- Carries the two charging strips on the back of a delivery robot, where a dock's sprung pins press on them with 10 N each. 3,000 a year.
- Datum: centre of the face that sits on a flat steel bracket; x across, y up, z outward.
- Bracket: 1.52 mm thick, 3.4 mm holes at x ±38, y 0, with screws from behind. Two openings, 18 × 15 mm, centred at x 45, y 17 and x −45, y −17, keep it clear of the strips' tabs.
- Strips: brass, 104 × 12 × 0.76 mm, centred at y +11 and −11, backs at z 12.5. Each has 3.4 mm holes at x ±45.
- Each strip has one tab, 6.3 mm wide, running back through the bracket to z −10.7, where its plug goes on: at x 45, y 18.5 on the upper strip, at x −45, y −18.5 on the lower.
- Electrical: 6 A at about 25 V; the strips must stay apart.
- Room: it shows through a 119 × 51 mm opening with 6 mm corners.

Live strips at 6 A call for an insulator that won't feed a fire, so this is a moulding in flame-retardant PC-ABS V0. It is a shallow box, open toward the bracket, 118 × 50 mm, which is 0.5 mm a side smaller than the opening. The face is 2.5 mm thick, the side walls about 2 mm, with 1.5 degrees of draft.

The face keeps the strips flat at z 12.5 and 10 mm apart. Six bosses, 6 mm across, take thread-forming screws: four for the strips and two for the bracket. The strip bosses stop 3 mm short of the bracket, so only the rim and the two mounting bosses bear on it. The mounting holes end under the face and don't break through.

Two slots, 7.5 × 2.6 mm, let the tabs pass back to their plugs. They lie diagonally opposite, so both strips can be the same part, one turned round.

The part in build123d (millimetres):

```python
"""Contact holder. Carries the charging strips; z = 0 lies on its bracket."""

import math
from build123d import *

SIDES = LEFT, RIGHT = (-1, 1)
STANDING = (Align.CENTER, Align.CENTER, Align.MIN)


def tan(degrees):
    return math.tan(math.radians(degrees))


SKIN = 3
WALL = 2.5
SMALL_BOSS_D, SMALL_PILOT_D = 6, 2.3  # for 2.9 thread-forming screws
CONTACT_PITCH = 22
CONTACT_FACE_Y = 236.5
STRIP_W = 12
STRIP_SCREW_X = 45
HOLDER_W, HOLDER_H, HOLDER_SCREW_X = 118, 50, 38
BRACKET_Y = 224


def corners(w, l):
    return [(a * w / 2, b * l / 2) for b in SIDES for a in SIDES]


def upon(place, points, z=0):
    return [place * Pos(x, y, z) for x, y in points]


def spots(points):
    return upon(Pos(), points)


def rectangle(place, w, h, r=0):
    with BuildSketch(Plane(place)) as outline:
        RectangleRounded(w, h, r) if r else Rectangle(w, h)
    return outline.sketch


def window(place, w, h, r, reach=8):
    extrude(rectangle(place, w, h, r), reach, both=True, mode=Mode.SUBTRACT)


def tapered(outline, place, depth, angle, end_r=0):
    """A prism that rises from an outline along the z of its place and narrows by its draft angle."""
    plane = Plane(place)
    with BuildPart() as body:
        extrude(outline, depth, dir=plane.z_dir)
        if angle:
            draft(body.faces().sort_by(Axis(place))[1:-1], plane, angle)
        if end_r > 0:
            fillet(body.faces().sort_by(Axis(place))[-1].edges(), end_r)
    return body.part


def drafted(place, w, h, r, depth, angle, end_r=0):
    return tapered(rectangle(place, w, h, r), place, depth, angle, end_r)


def cones(places, d, length, angle, within=None):
    """Drafted posts that are d across at each place and grow along its z."""
    with BuildPart() as body:
        with Locations(*places):
            Cone(d / 2, d / 2 + length * tan(angle), length, align=STANDING)
        if within:
            add(within, mode=Mode.INTERSECT)
    return body.part


def pilots(places, d, depth, within=None):
    """Drafted core holes for thread-forming screws."""
    add(cones(places, d + 0.1, depth, -0.55, within), mode=Mode.SUBTRACT)


depth = CONTACT_FACE_Y - BRACKET_Y
strip_screws = spots(corners(2 * STRIP_SCREW_X, CONTACT_PITCH))
own_screws = spots([(s * HOLDER_SCREW_X, 0) for s in SIDES])
with BuildPart() as holder:
    add(drafted(Pos(), HOLDER_W, HOLDER_H, 6, depth, 1.5, 2))
    add(drafted(Pos(), HOLDER_W - 4, HOLDER_H - 4, 4, depth - WALL, 1.5), mode=Mode.SUBTRACT)
    add(cones(own_screws, SMALL_BOSS_D, depth - 1, 1))
    add(cones([p * Pos(0, 0, 3) for p in strip_screws], SMALL_BOSS_D, depth - 4, 1))
    pilots(own_screws, SMALL_PILOT_D, depth - WALL)
    pilots(strip_screws, SMALL_PILOT_D + 0.1, depth + 1)
    for s in SIDES:
        window(Pos(s * STRIP_SCREW_X, s * (CONTACT_PITCH / 2 + STRIP_W / 2 + 1.3), depth), 7.5, 2.6, 0.5, SKIN)

result = holder.part
```
